Design the spring that presses the right-hand wheel of a robot vacuum onto the floor. It sits on a steel arbor, 5.2 across and 15 long, on the hinge line of the wheel's arm.

The arm swings 24°. With the wheel out the spring must give at least 235 N mm, and with the wheel in no more than 410. Seen from outboard, the arm turns anticlockwise as the wheel goes in.

Take the hinge axis as datum. The inboard end rests in a notch in a fixed wall, 12 to 14 mm to the rear of the axis, on a line 50° above the floor's plane. The outboard end bears on the arm, 14.7 from the axis, on a line 14° steeper with the wheel out. The two seats are 13.1 apart along the axis. Nothing may reach more than 5 mm from the axis, apart from the ends. Yearly need: 200,000.

Torque about a hinge with an arbor already there calls for a torsion spring, coiled from hard spring wire. The load should wind it tighter, and for this arm that means a right-hand coil.

With the wheel out, wire of 1.5 on a mean diameter of 7.5 is 9 across, inside the 5 mm radius, and leaves 0.4 all round the arbor. The 13.1 between the seats holds 8.46 turns at a pitch of 1.55. With the legs' bending counted as about half a turn, the rate is 206,000 × 1.5⁴ / (64 × 7.5 × 8.9) = 244 N mm a radian, or 4.26 a degree.

Wound up by 66° with the wheel out, it gives about 281 N mm. Another 24° brings it to about 383, so both limits are kept. Plain bending stress is then 32 × 383 / (π × 1.5³) = 1,160 MPa, which is why the wire must be hard.

Both legs are straight and 16.5 long, enough to lie in the notch and to cross the arm's seat.

The program draws the spring free, not as it sits with the wheel out. Coiled to that fitted shape it would give nothing there, where 235 N mm is needed, and only about 102 with the wheel in. So the arm's leg stands 66° further back, clockwise seen from outboard, with 8.28 turns on a mean diameter of 7.67 and the legs still 13.1 apart along the axis. That is 9.17 across, still inside the 5 mm radius.

CAD program (build123d, mm):

```python
"""Spring."""

from functools import cache
from build123d import *

def polar(radius, angle):
    return Vector(radius, 0).rotate(Axis.Z, angle)


UP = (Align.CENTER, Align.CENTER, Align.MIN)
SPRING_WIRE = 1.5
SPRING_R = 3.75  # this, the pitch and ARM_LEG are as fitted with the wheel out
SPRING_PITCH = 1.55
SPRING_COILS = 8
SPRING_LEG = 16.5
COVER_LEG = -50
ARM_LEG = -64
SPRING_WRAP = 360 * SPRING_COILS + 180 + ARM_LEG - COVER_LEG
SPRING_L = SPRING_PITCH * SPRING_WRAP / 360
SPRING_PRELOAD = 66  # how far it is wound up with the wheel out
FREE_LEG = ARM_LEG - SPRING_PRELOAD  # where the arm's leg points before fitting
FREE_WRAP = SPRING_WRAP - SPRING_PRELOAD
FREE_R = SPRING_R * SPRING_WRAP / FREE_WRAP  # the same wire in fewer turns


@cache
def make_spring():
    """A torsion spring about the hinge axis, from the fixed wall's leg (COVER_LEG) at z = 0 to the arm's; the wheel's load winds it tighter.

    Z points outboard, X to the rear and Y down to the floor. Drawn in its free shape: with the wheel out, the arm's leg is wound up from FREE_LEG to ARM_LEG.
    """
    with BuildPart() as spring:
        ends = ((COVER_LEG + 90, 0, COVER_LEG), (FREE_LEG - 90, SPRING_L, FREE_LEG))
        sections = [Plane(polar(FREE_R, at) + Vector(0, 0, z), x_dir=polar(1, at), z_dir=polar(1, heading)) for at, z, heading in ends]
        with BuildSketch(sections[0]):
            Circle(SPRING_WIRE / 2)
        sweep(path=Edge.make_helix(360 * SPRING_L / FREE_WRAP, SPRING_L, FREE_R).rotate(Axis.Z, COVER_LEG + 90), is_frenet=True)
        with Locations(*sections):
            Cylinder(SPRING_WIRE / 2, SPRING_LEG, align=UP)
    return spring.part


result = make_spring()
```
